The lower half of a coolant pump's chamber: it gathers what the impeller throws out and turns it up into a riser. Sizes run from the joint face on the shaft axis; angles anticlockwise from +x, seen from above.

- Above: a flat iron roof, 126 mm across, with M5 threads on a 114 mm circle at 30°, 150° and 270°. A 3 mm pin stands 2.5 mm out of it at 135° on the same circle.
- Inlet in the roof: a 29 mm hole round the shaft, through which the coolant comes in from above.
- Riser mouth in the roof: oval, 15 mm radially by 24 mm across, centred 48.5 mm out at 180°.
- Impeller: 80 mm, turning clockwise from above at 3,450 rpm. Its back plate ends 7.5 mm below the joint, its end screw 18.5 mm below.
- Pressure up to 0.96 bar. Leakage falls back into the tank.
- It must pass a 130 mm opening and reach no more than 45 mm below the joint.
- Chips up to 2 mm pass through; fitters open it for cleaning.
- Yearly need: 3,000.

A spiral that widens clockwise suits the impeller's rotation. Inside, it grows from about 43 mm radius at the tongue, 3 mm clear of the impeller so that 2 mm chips pass, to 56 mm under the riser. There the outer wall leans in by about 9 mm toward the floor and turns the flow upward.

Such a hollow wants a core, so the cover is sand cast in grey iron, joint face down, then faced and drilled. Walls are about 4.5 mm. At 0.96 bar the floor, taken as a flat disc of 55 mm radius, sees about 18 MPa.

The underside is closed, so nothing is drawn off the tank floor. Three bosses take the screws from below, with seats 7 mm up, which keeps the heads inside the outline. A 4 mm blind hole takes the pin, so the cover seats one way only. The faced joint needs no gasket, as leakage is harmless.

CAD program (CadQuery, mm):

```python
"""Volute cover. Z runs up from its underside, so the joint face lies at z = 25."""

from math import cos, radians, sin
import cadquery as cq

CLEAR = {3: 3.4, 4: 4.5, 5: 5.5, 8: 9}  # clearance holes, by screw
JOINT_Z = 25  # joint face, against the roof
CHAMBER_D = 126
COVER_RIM = 5.5
SPIRAL = (48, 55.5, 58.5, 60.5)  # outside radii: at the tongue, at +x, at -y and under the riser
TONGUE_ANGLE = 161
COVER_PCD = 114
COVER_SCREWS = (30, 150, 270)
COVER_SEAT_Z = 7
COVER_BOSS_D = 11.5
COVER_RECESS_D = 12
COVER_WALL = 4.5
KEY_ANGLE = 135  # a pin on the screws' circle lets the cover seat one way only
KEY_HOLE = (4, 3)


def polar(r, angle):
    return r * cos(radians(angle)), r * sin(radians(angle))


COVER_HOLES = [polar(COVER_PCD / 2, a) for a in COVER_SCREWS]
KEY_AT = polar(COVER_PCD / 2, KEY_ANGLE)


def turned(*points):
    """A solid of revolution about Z, from points of radius and height."""
    return cq.Workplane("XZ").polyline(points).close().revolve(360, (0, 0, 0), (0, 1, 0))


def at_screws(solid):
    """A copy of the solid at each of the cover's screws."""
    return cq.Workplane().pushPoints(COVER_HOLES).eachpoint(lambda loc: solid.moved(loc), True)


def spiral(inset, ramp):
    """The volute's outline, drawn in by inset, and by ramp more under the riser."""
    tongue, right, front, end = (r - inset for r in SPIRAL)
    side = cq.Vector(right, 0, 0)
    start = cq.Vector((right - tongue) / 2, 0, 0) + cq.Vector(
        *polar((right + tongue) / 2, TONGUE_ANGLE + inset / 2)
    )
    first = cq.Edge.makeTangentArc(side, cq.Vector(0, 1, 0), start)
    second = cq.Edge.makeTangentArc(side, cq.Vector(0, -1, 0), cq.Vector(0, ramp / 8 - front, 0))
    third = cq.Edge.makeSpline(
        [second.endPoint(), cq.Vector(ramp - end, 0, 0)],
        tangents=[second.tangentAt(1), cq.Vector(ramp / 50, 1, 0)],
    )
    fourth = cq.Edge.makeTangentArc(third.endPoint(), third.tangentAt(1), start)
    return cq.Wire.assembleEdges([first, second, third, fourth])


def bowl(*rows):
    """A body lofted through volute outlines; a row is height, inset and ramp."""
    outlines = [spiral(inset, ramp).moved(cq.Location((0, 0, z))) for z, inset, ramp in rows]
    return cq.Workplane(obj=cq.Solid.makeLoft(outlines))


def volute_room():
    """The cored spiral round the impeller."""
    w = COVER_WALL
    return bowl(
        (w, w + 3.2, 6), (w + 1.5, w + 2, 5.3), (12, w + 0.9, 2.2), (18, w + 0.5, 0.8), (JOINT_Z + 2, w, 0)
    ).cut(at_screws(cq.Solid.makeCone(11, 5.5, JOINT_Z + 5)))


def cover_body():
    r, rim = CHAMBER_D / 2, JOINT_Z - COVER_RIM
    boss = cq.Solid.makeCone(
        COVER_BOSS_D / 2 - 0.4, COVER_BOSS_D / 2, rim + 2 - COVER_SEAT_Z, pnt=cq.Vector(0, 0, COVER_SEAT_Z)
    )
    recess = cq.Solid.makeCone(COVER_RECESS_D / 2 + 0.8, COVER_RECESS_D / 2, COVER_SEAT_Z)
    return (
        bowl((0, 4.5, 8), (1.2, 2.6, 7.3), (4, 1.3, 5.3), (10, 0.7, 2.4), (JOINT_Z - 3, 0, 0))
        .union(cq.Workplane(origin=(0, 0, rim)).circle(r + 10).extrude(COVER_RIM))
        # the corner between the bowl and the underside of the rim
        .edges(cq.selectors.BoxSelector((-r, -r, rim - 0.5), (r, r, rim + 0.5), boundingbox=True))
        .fillet(2)
        .intersect(turned((0, 0), (r - 2, 0), (r - 1.2, rim - 0.2), (r - 0.12, rim + 1), (r, JOINT_Z), (0, JOINT_Z)))
        .union(at_screws(boss))
        .cut(at_screws(recess))
    )


result = (
    cover_body()
    .cut(volute_room())
    .cut(cq.Workplane().pushPoints(COVER_HOLES).circle(CLEAR[5] / 2).extrude(JOINT_Z))
    .cut(cq.Workplane(origin=(*KEY_AT, JOINT_Z)).circle(KEY_HOLE[0] / 2).extrude(-KEY_HOLE[1]))
)
```
